Design the platform that holds the base motor of a desktop robot arm. Datum: the motor's vertical shaft axis.

- Below: four columns with M3 threads in their tops, on a 100 mm circle, on the x and y axes.
- Motor: a standard hobby servo, shaft up. Its 40.7 × 19.7 mm case is centred at x = −10.2 and hangs through the platform. Its tabs, 2.5 mm thick, rest on top, with holes 49.5 × 10 mm apart about the same centre. A cable grommet 5 mm wide sticks out 1.5 mm at the +x end and must pass too.
- Fasteners in the kit: M3x8 screws and 2.4 mm nuts.
- Leads hang 63 mm from the axis; stay inside them.

The motor twists with up to 0.6 N m, and the arm tilts it with 0.33 N m. We make 4,000 a year and can't pay for a press tool.

Everything here lies in one plane, so a flat laser-cut disc needs no tool and no bends. I use 2 mm 5052-H32 aluminium, tumbled and painted.

Thickness is tied to the screws: 2.5 mm of tab, 2 mm of deck and a 2.4 mm nut make 6.9 mm, inside an M3x8. At the columns the same screw leaves 6 mm for thread.

The disc is 116 mm across, 5 mm short of the leads and 8 mm beyond the column centres. Its window is 41.3 × 20.3 mm, 0.3 mm clear of the case all round. A notch 5.6 mm wide lets the grommet through as the servo is lowered. Between these openings and the servo's 3.4 mm screw holes at least 2.1 mm of metal remains. Two 10 mm holes lie at y = ±20.

The part in CadQuery (millimetres):

```python
"""Deck."""

import math
import cadquery as cq

STD_LENGTH, STD_WIDTH, STD_OFFSET = 40.7, 19.7, 10.2
STD_HOLES = (49.5, 10)
STD_GROMMET = (1.5, 5, 3.4)
COLUMN_R = 50
DECK_R, DECK_T, DECK_HOLE_D, DECK_HOLE_Y = 58, 2, 10, 20
DECK_WINDOW, DECK_NOTCH, DECK_SCREW_D = (STD_LENGTH + 0.6, STD_WIDTH + 0.6), STD_GROMMET[1] + 0.6, 3.4


def around(radius, count, start=0):
    turns = [math.radians(start + 360 * k / count) for k in range(count)]
    return [(radius * math.cos(t), radius * math.sin(t)) for t in turns]


STD_HOLE_XS = [-STD_OFFSET + side * STD_HOLES[0] / 2 for side in (-1, 1)]
STD_HOLE_SPOTS = [(x, side * STD_HOLES[1] / 2) for x in STD_HOLE_XS for side in (-1, 1)]
COLUMNS = around(COLUMN_R, 4)

window = (
    cq.Workplane("XY")
    .box(*DECK_WINDOW, DECK_T, centered=(True, True, False))
    .edges("|Z")
    .fillet(1)
    .translate((-STD_OFFSET, 0, 0))
)
notch = (
    cq.Workplane("XY")
    .box(DECK_WINDOW[0] / 2 + STD_GROMMET[0], DECK_NOTCH, DECK_T, centered=(False, True, False))
    .edges("|Z")
    .fillet(1)
    .translate((-STD_OFFSET, 0, 0))
)  # passes the servo's grommet

deck = (
    cq.Workplane("XY")
    .circle(DECK_R)
    .pushPoints(COLUMNS + STD_HOLE_SPOTS)
    .circle(DECK_SCREW_D / 2)
    .pushPoints([(0, -DECK_HOLE_Y), (0, DECK_HOLE_Y)])
    .circle(DECK_HOLE_D / 2)
    .extrude(DECK_T)
    .cut(window)
    .cut(notch)
)

result = deck
```
